Air pressing on water in an upright column drives a soft pump, and the operator reads the stroke from the water's level. This part is the column's wall.

- Datum: the lower end.
- One millimetre of level should be about 2 mL. Water stands up to 110 mm.
- Ends: screw caps with an M56 x 1.5 inside thread. Each takes in 14.4 mm of tube and seals on the end face with a flat ring, 46.8 mm inside and 55.5 outside.
- Two ports on one side, each 100 mm from an end. Each takes a cemented bush with a 12 mm spigot and an 18.4 mm shoulder that needs a full flat seat.
- A cap and its seal add 7.6 mm at each end; the whole must pass under a 600 mm shelf.
- Test pressure 0.033 MPa.
- Four a year.

The level has to be seen, so the wall is clear: cast acrylic tube, 57.15 mm outside and 50.8 inside. That bore gives 2.03 mL per millimetre. At 500 mm it holds a litre, keeps the air port 290 mm above the water and, with its caps, stands 515 mm high.

Each end is turned down to M56 x 1.5 for 17 mm, with 3 mm of run-out, more than the cap takes in. At the thread's root some 1.7 mm of wall remain: 0.033 × 25.4 / 1.7 = 0.5 MPa.

The ports are drilled 12.1 mm and spot-faced 18.5 mm across on the mill. The tube's outside is round, and a flat that wide is complete only when it is cut just over 1.5 mm deep, so I cut 1.6 mm. The cement then has a whole ring to hold on. The wall left under the flat is 1.6 mm, about as at the threads.

The part in build123d (millimetres):

```python
"""Column tube."""

from build123d import *

CHAMFER = 1
COLUMN_H, COLUMN_D, COLUMN_BORE, COLUMN_PORT = 500, 57.15, 50.8, 100
COLUMN_THREAD = 56
COLUMN_THREAD_L = 17
COLUMN_RUN_OUT = 3
COLUMN_BUSH_D = 12
COLUMN_BUSH_RIM = 18.4
CEMENT_PLAY, SPOT_DEEP = 0.1, 1.6
COLUMN_HOLE = COLUMN_BUSH_D + CEMENT_PLAY
SPOT_D = COLUMN_BUSH_RIM + CEMENT_PLAY
UP = (Align.CENTER, Align.CENTER, Align.MIN)


def place(at, way, side=(0, 1, 0)):
    """A frame at a point, with z along way and x as near to side as it can be."""
    z = Vector(way).normalized()
    return Plane(Vector(at), x_dir=Vector(side) - z * Vector(side).dot(z), z_dir=z).location


def outline(*points):
    """A closed outline of (radius, z) points, to revolve about z."""
    return Face(Wire.make_polygon([(r, 0, z) for r, z in points]))


COLUMN_PORTS = (COLUMN_PORT, COLUMN_H - COLUMN_PORT)

r, big, bore = COLUMN_THREAD / 2, COLUMN_D / 2, COLUMN_BORE / 2
end = [(bore, 0), (r - CHAMFER, 0), (r, CHAMFER), (r, COLUMN_THREAD_L + COLUMN_RUN_OUT), (big, COLUMN_THREAD_L + COLUMN_RUN_OUT + CHAMFER)]
with BuildPart() as part:
    revolve(outline(*end, *[(x, COLUMN_H - z) for x, z in reversed(end)]))
    with Locations(*[place((0, 0, z), (1, 0, 0)) for z in COLUMN_PORTS]):
        Cylinder(COLUMN_HOLE / 2, COLUMN_D, align=UP, mode=Mode.SUBTRACT)
        with Locations((0, 0, big - SPOT_DEEP)):
            Cylinder(SPOT_D / 2, COLUMN_D, align=UP, mode=Mode.SUBTRACT)

result = part.part
```
